In a laser cutter's table, 50 upright slats, 3 mm thick and 55 high, need a support that holds them 60 mm apart and lifts out for cleaning; 960 are needed a year. Measured from the table's middle and from the seat level, it rests in slots 8 wide and 10 deep in four cross ties, each 10 thick, at 60, 1,020, 2,040 and 2,940 mm; the first slat stands at 30 mm, slats have their undersides at +15 and tooth roots at +50, and the free length runs from 0 to 3,010 mm. It bears 3.0 kN, spread evenly, amid slag, and may get 200 °C hotter than the ties.

The comb is a flat strip that the laser cuts complete: 3 mm S235, 2,994 long and 78 high, painted. Slots 3.5 wide take the 3 mm slats and leave 45 mm of steel below them. Over the longest span, 1.0 N/mm x 1,020² / 8 gives 130 N m, and 3 x 45² / 6 = 1,012 mm³, so a span taken alone sees 128 MPa. Over the ties, the 21 mm between notch and slot may yield locally; a load test must settle it.

The top edge stays 2 mm below the slats' tooth roots. Notches 30 deep drop over the ties, so the comb needs no screws and lifts straight out. Only the first notch fits closely, at 11 mm; the others are 26 wide. From that tie to the far end the comb grows 2,942 x 12 x 10⁻⁶ x 200 = 7 mm, and it has 8 mm of play there and at the other ties.

The model, in CadQuery:

```python
"""Slat comb. Y is measured from the table's middle, z from the floor; the brief's seat level is z = 710."""

import cadquery as cq

HEAVY = 3
Y_TRAVEL = 6020
TABLE_Z = 780
SLAT_HIGH = 55
SLAT_PITCH = 60
SLATS = 100
COMB_Z = (680, 758)
COMB_SLOT = 3.5
COMB_SEAT_Z = 710
COMB_PLAY = 8  # each comb is located by its first tie alone, and has this play at its ends and its other ties
TIE = 10
TIE_Y = (60, 1020, 2040, 2940)


def mid(pair):
    return (pair[0] + pair[1]) / 2


def span(pair):
    return abs(pair[1] - pair[0])


def row(pitch, count, middle=0):
    return [middle + pitch * (k - (count - 1) / 2) for k in range(count)]


comb = (
    cq.Workplane("YZ")
    .center(Y_TRAVEL / 4, mid(COMB_Z))
    .rect(Y_TRAVEL / 2 - 2 * COMB_PLAY, span(COMB_Z))
    .extrude(HEAVY / 2, both=True)
)

slots = (
    cq.Workplane("YZ")
    .pushPoints([(y, TABLE_Z) for y in row(SLAT_PITCH, SLATS) if y > 0])
    .rect(COMB_SLOT, 2 * SLAT_HIGH)
    .extrude(HEAVY, both=True)
)
comb = comb.cut(slots)

for ties, play in ((TIE_Y[:1], 0.5), (TIE_Y[1:], COMB_PLAY)):
    notches = (
        cq.Workplane("YZ")
        .pushPoints([(y, COMB_Z[0]) for y in ties])
        .rect(TIE + 2 * play, 2 * (COMB_SEAT_Z - COMB_Z[0]))
        .extrude(HEAVY, both=True)
    )
    comb = comb.cut(notches)

result = comb
```
